Two 16340 cells, 34 to 36 mm long and up to 17 mm across, ride on the hinged rear cover of a small indoor robot, and fingers must be able to pull them out from behind. In mm from the floor midway between the axles, x forward and z up, the cover closes a gap 42 wide between plates whose edge runs through (−51.5, 30), (−51.5, 66), (−41.7, 78) and (−27, 83.7); it turns on 2.2 mm screws at (−47, 31.5) between bosses 39 apart, snaps 1 mm deep into 1.15 mm dimples at (−27, 70), passes between cab lugs 32.4 apart, 3.3 in radius about (−27.8, 80.4), clears a board whose top is at z 35.6 and whose rear edge is at x −36, and at 60° meets lugs 84° above forward, 18.5 to 23 from the hinge, that reach 3.5 inward. It holds four contacts 8 wide, each needing 2 mm beyond the cell, and 1.4 mm leads, takes 20 N at its free edge and may stand 25 behind the plates; 50 a year.

The catches must bend at every opening, so I choose PETG and print the cover upright. The layers then run along the catch fingers and the cell seats stay round; the price is support under the lip, ledge, fingers, stays, lead clips and the nearly level top, and under the shell's lower edge, which the hinge lugs hold 3 mm off the bed.

The shell, 2 to 2.5 mm thick, follows the plates with 0.3 mm of play a side. The cells stand side by side in 17.5 mm seats, open to the rear, between a ledge and a lip 40 mm apart: 36 for the cell and 2 for each contact. The contacts' tabs pass straight through the wall, so they can be soldered from inside.

Each finger is 2.3 mm thick and about 19 mm long. Snapping 1 mm deep strains it by 1.5 × 2.3 × 1 / 19² = 1 %, and a 2.5 mm radius eases its root. When open, the cover hangs on two stays: 20 N × 55.5 mm, shared by two stops at 20.75 mm, is 27 N each. Clips grip the supply leads, so that they don't flex at the solder.

The model, in build123d:

```python
"""Rear cover."""

import math
from build123d import *

HALF_W, WALL = 24, 3
INNER = HALF_W - WALL
CAB_PIVOT = (-27.8, 80.4)
HINGE = (-47, 31.5)
HINGE_BOSS = 1.5
HINGE_R = 3
STOP_ANGLE = 24
STOP_R = 23
STOP_H = 4.5
STOP_REACH = 3.5
GAP = 0.3
LUG_IN = 16.2
LUG_R = 3.3
COVER_X, COVER_T, COVER_KNEE, COVER_RIDGE, COVER_TIP = -52.5, 2, 67, (-41.7, 78.7), (-25.5, 82.7)
COVER_HALF, TONGUE_HALF, TONGUE_FROM = INNER - GAP, LUG_IN - 0.5, CAB_PIVOT[0] - LUG_R - 0.1
CELL_L = 36
CELL_X = -60.7
CELL_Y = 9.6
SEAT_D = 17.5
HOLDER_HALF, HOLDER_X, LIP_X, LIP_T, CONTACT_ROOM = 18.3, -55, -61.5, 2, 2
LEDGE_X, LEDGE_Z, LEDGE_HALF, FOOT_H = -64.5, 34.1, 13, 4
BLEND_R, LIP_R = 4, 1.2
CATCH_AT = (-27, 70)
CATCH_T = 2.3
CATCH_H = 9
CATCH_DEPTH = 1
CATCH_RELIEF, CATCH_ROOT_R = 3, 2.5
STUD_TIP_D = 2.4
STUD_HOLD = 45
STUD_LEAD = 30
LIP_Z = LEDGE_Z + CELL_L + 2 * CONTACT_ROOM
CONTACT_T = 0.4
CONTACT_W = 8
CONTACT_H = 1.2
CONTACT_GRIP = 0.06
PLUS_Z, MINUS_Z = CONTACT_ROOM - CONTACT_T, -CONTACT_T  # the contacts' backs, from the ledge or lip
RAIL_T, RAIL_H, CHEEK_L, CHEEK_H = 1.1, 2.4, 1.7, 3.7
SLOT_END = -49
SLOT_RIB_H = 6.5
TAB_W = 2.4
TAB_L = 10
WINDOW_W = 6
HINGE_LUG_IN, HINGE_LUG_H, STAY_H, STAY_GAP = 14, 12, 17.5, 0.7
SUPPLY_LEAD_D = 1.4
GRIP_X = -47
GRIP_Z = 57
GRIP_W = 5
GRIP_H = 4
GRIP_MOUTH = 1
BOARD_REAR = -36
BOARD_T = 1.6
BOARD_Z = 34
BOARD_TOP = BOARD_Z + BOARD_T
SMALL_CLEAR = 2.6
LOW = (Align.CENTER, Align.CENTER, Align.MIN)
FLIP = Rot(180, 0, 0)
PLUS_SEATS = [Pos(CELL_X, -CELL_Y, LEDGE_Z), Pos(CELL_X, CELL_Y, LIP_Z) * FLIP]
MINUS_SEATS = [Pos(CELL_X, -CELL_Y, LIP_Z) * FLIP, Pos(CELL_X, CELL_Y, LEDGE_Z)]


def tan(degrees):
    return math.tan(math.radians(degrees))


def side(y):
    """The upright plane y to the right of the middle; its sketches are in x and z, and extrude outward."""
    return Plane.XZ.offset(y)


def along(a, b, x):
    """The point of the line a to b at x."""
    return x, a[1] + (b[1] - a[1]) * (x - a[0]) / (b[0] - a[0])


def polar(centre, r, degrees):
    return centre[0] + r * math.cos(math.radians(degrees)), centre[1] + r * math.sin(math.radians(degrees))


def outline(*points):
    """A face through the points, whichever way round they run."""
    points = [Vector(p) for p in points]
    area = sum(a.cross(b).Z for a, b in zip(points, points[1:] + points[:1]))
    with BuildSketch() as face:
        Polygon(*(points if area > 0 else points[::-1]), align=None)
    return face.sketch


def catch_stud(play=0.0):
    """The right catch's stud: steep toward the tail, where it holds, and gentle toward the front, where it leads in."""
    high = GAP + CATCH_DEPTH
    hold, lead = high / tan(STUD_HOLD), high / tan(STUD_LEAD)
    opening = 90 + math.degrees(math.atan2(CATCH_AT[1] - HINGE[1], CATCH_AT[0] - HINGE[0]))
    with BuildPart() as stud:
        with BuildSketch(side(COVER_HALF + play)):
            with Locations(CATCH_AT):
                Circle((STUD_TIP_D + hold + lead) / 2)
        with BuildSketch(side(COVER_HALF + play + high)):
            with Locations(polar(CATCH_AT, (lead - hold) / 2, opening)):
                Circle(STUD_TIP_D / 2)
        loft()
    return stud.part


def cell_fittings():
    """In a cell's seat: the pad and rails that carry the plus contact, and the cheek that keeps the minus end from sliding out sideways."""
    wall_x, wall_y = HOLDER_X - CELL_X, HOLDER_HALF - CELL_Y
    with BuildPart() as pad:
        with Locations((SEAT_D / 2, 0, 0)):
            Box(CELL_X + SEAT_D / 2 - LIP_X, CONTACT_W, PLUS_Z, align=(Align.MAX, Align.CENTER, Align.MIN))
            Box(SEAT_D / 2 - 1, CONTACT_W + 2 * (RAIL_T + 0.1), RAIL_H, align=(Align.MAX, Align.CENTER, Align.MIN))
    with BuildPart() as cheek:
        with BuildSketch(side(0)):
            add(outline((wall_x, 0), (wall_x - CHEEK_L, 0), (wall_x - CHEEK_L, CHEEK_H), (wall_x, CHEEK_H + CHEEK_L)))
        extrude(amount=-wall_y)
        Cylinder(SEAT_D / 2, CELL_L, mode=Mode.SUBTRACT)
    return pad.part, cheek.part


def contact_slots():
    """For each contact: its bed, the slot that grips it, and a straight way through the wall for its tab, which ends in the open."""
    mouth, end, flat = SEAT_D / 2 - 1, SLOT_END - CELL_X, (Align.MIN, Align.CENTER, Align.MIN)
    slots = []
    for z in (PLUS_Z, MINUS_Z):
        with BuildPart() as slot:
            with Locations((-mouth, 0, z)):
                Box(2 * mouth, CONTACT_W + 0.2, CONTACT_H, align=flat)
                Box(mouth + end, CONTACT_W - CONTACT_GRIP, CONTACT_H, align=flat)
            with Locations((end, 0, z)):
                Box(TAB_L, TAB_W + 2 * GAP, CONTACT_H, align=flat)
            with Locations((end + COVER_T, 0, z)):
                Box(TAB_L, WINDOW_W, WINDOW_W, align=flat)
        slots.append(slot.part)
    return slots


inside_x, bottom, top = HINGE[0] - HINGE_R, HINGE[1], LIP_Z + LIP_T
knee, knee_in, ridge_in = (COVER_X, COVER_KNEE), (inside_x, COVER_KNEE - 0.3), (COVER_RIDGE[0] + COVER_T / 2, COVER_RIDGE[1] - 0.9 * COVER_T)
slope_x = COVER_X + (top - COVER_KNEE) * (COVER_RIDGE[0] - COVER_X) / (COVER_RIDGE[1] - COVER_KNEE)
lug_out, stay_out, stay_low = INNER - HINGE_BOSS - GAP, INNER - STOP_REACH - GAP, BOARD_TOP + STAY_GAP
stud, fittings, slots = catch_stud(), cell_fittings(), contact_slots()
with BuildPart() as cover:
    # The shell follows the side plates; its tongue passes between the cab's buttresses
    with BuildSketch(side(0)) as shell:
        add(outline((COVER_X, bottom), knee, COVER_RIDGE, COVER_TIP, (COVER_TIP[0], COVER_TIP[1] - COVER_T), ridge_in, knee_in, (inside_x, bottom)))
        fillet([shell.vertices().sort_by_distance((*at, 0))[0] for at in (knee, COVER_RIDGE)], BLEND_R)
    extrude(amount=COVER_HALF)
    with Locations((TONGUE_FROM, -TONGUE_HALF, COVER_KNEE)):
        Box(20, 10, 20, align=(Align.MIN, Align.MAX, Align.MIN), mode=Mode.SUBTRACT)
    # A springy finger, whose stud snaps into a dimple of the side plate. Its top edge falls to a round relief at the root
    with BuildSketch(side(COVER_HALF)) as finger:
        with Locations(CATCH_AT):
            Circle(CATCH_H / 2)
        low, high = CATCH_AT[1] - CATCH_H / 2, CATCH_AT[1] + CATCH_H / 2
        root = along(knee_in[::-1], ridge_in[::-1], high - CATCH_RELIEF)[::-1]
        add(outline((COVER_X + 1, low), (CATCH_AT[0], low), (CATCH_AT[0], high), root, ridge_in, (COVER_RIDGE[0], ridge_in[1])))
        fillet(finger.vertices().sort_by_distance((*root, 0))[0], CATCH_ROOT_R)
    extrude(amount=-CATCH_T)
    add(stud)
    # Cell holder with its lip, ledge, foot and divider
    with BuildSketch(side(0)):
        add(outline((LIP_X, top), (LIP_X, LIP_Z), (HOLDER_X, LIP_Z), (HOLDER_X, bottom), (inside_x, bottom), (inside_x, COVER_KNEE + 1), (slope_x + 1, top - 1), (slope_x, top)))
    extrude(amount=HOLDER_HALF)
    fillet(cover.edges().filter_by(Axis.X).sort_by_distance((HOLDER_X, -HOLDER_HALF, top))[0], LIP_R)
    # The lip blends into the slope
    with BuildSketch(side(0)) as blend:
        add(outline((slope_x - 2, top), (slope_x, top), along(knee, COVER_RIDGE, slope_x + 1.3), (slope_x + 1, top - 1), (slope_x - 2, top - 1)))
        fillet(blend.vertices().sort_by_distance((slope_x, top, 0))[0], BLEND_R)
    extrude(amount=HOLDER_HALF - LIP_R)
    with BuildSketch(Plane.XY.offset(bottom)):
        add(outline((COVER_X, 0), (LEDGE_X, 0), (LEDGE_X, -LEDGE_HALF), (COVER_X, -HOLDER_HALF)))
    extrude(amount=LEDGE_Z - bottom)
    with BuildSketch(Plane.XY.offset(bottom)):
        add(outline((COVER_X, 0), (HOLDER_X - 1, 0), (HOLDER_X - 1, -HOLDER_HALF), (COVER_X, -COVER_HALF)))
    extrude(amount=FOOT_H)
    with Locations((COVER_X, 0, LEDGE_Z)):
        Box(COVER_X - LIP_X - 2, CELL_Y / 2, LIP_Z - LEDGE_Z, align=(Align.MAX, Align.MAX, Align.MIN))
    with Locations((CELL_X, -CELL_Y, LEDGE_Z)):
        Cylinder(SEAT_D / 2, LIP_Z - LEDGE_Z, align=LOW, mode=Mode.SUBTRACT)
    # Hinge lug, and a rib that deepens the lower contact's slot
    with BuildSketch(side(HINGE_LUG_IN)):
        with Locations(HINGE):
            Circle(HINGE_R)
        add(outline((inside_x, bottom), HINGE, polar(HINGE, HINGE_R, 20), (inside_x, bottom + HINGE_LUG_H)))
        with Locations(HINGE):
            Circle(SMALL_CLEAR / 2, mode=Mode.SUBTRACT)
    extrude(amount=lug_out - HINGE_LUG_IN)
    with Locations((inside_x, 0, bottom)):
        Box(SLOT_END + 1 - inside_x, HINGE_LUG_IN, SLOT_RIB_H, align=(Align.MIN, Align.MAX, Align.MIN))
    # A stay runs forward over the carrier board. Its tooth meets the side plate's lug 21 from the hinge: 20 N on the open cover's tip is 27 N a side
    tooth_in, tooth_out = (polar(HINGE, r, STOP_ANGLE) for r in (STOP_R - STOP_H, STOP_R))
    with BuildSketch(side(HINGE_LUG_IN)):
        add(outline(polar(HINGE, HINGE_R, 20), (BOARD_REAR - 2, stay_low), (tooth_out[0], stay_low), polar(tooth_out, 2, 90), (inside_x, bottom + STAY_H), (inside_x, bottom + HINGE_R)))
    extrude(amount=stay_out - HINGE_LUG_IN)
    with BuildSketch(side(stay_out)):
        add(outline((tooth_in[0], stay_low), (tooth_out[0], stay_low), tooth_out, tooth_in))
    extrude(amount=COVER_HALF - stay_out)
    # A clip grips the supply lead, so that it doesn't flex at its solder joint
    with BuildSketch(Plane.XY.offset(GRIP_Z)):
        with Locations((GRIP_X, -CELL_Y)):
            Rectangle(2 * (GRIP_X - inside_x), GRIP_W)
            Circle(SUPPLY_LEAD_D / 2, mode=Mode.SUBTRACT)
            Rectangle(GRIP_W, GRIP_MOUTH, align=(Align.MIN, Align.CENTER), mode=Mode.SUBTRACT)
    extrude(amount=GRIP_H)
    mirror(about=Plane.XZ)
    for fitting, slot, seats in zip(fittings, slots, (PLUS_SEATS, MINUS_SEATS)):
        with Locations(*seats):
            add(fitting)
            add(slot, mode=Mode.SUBTRACT)

result = cover.part
```
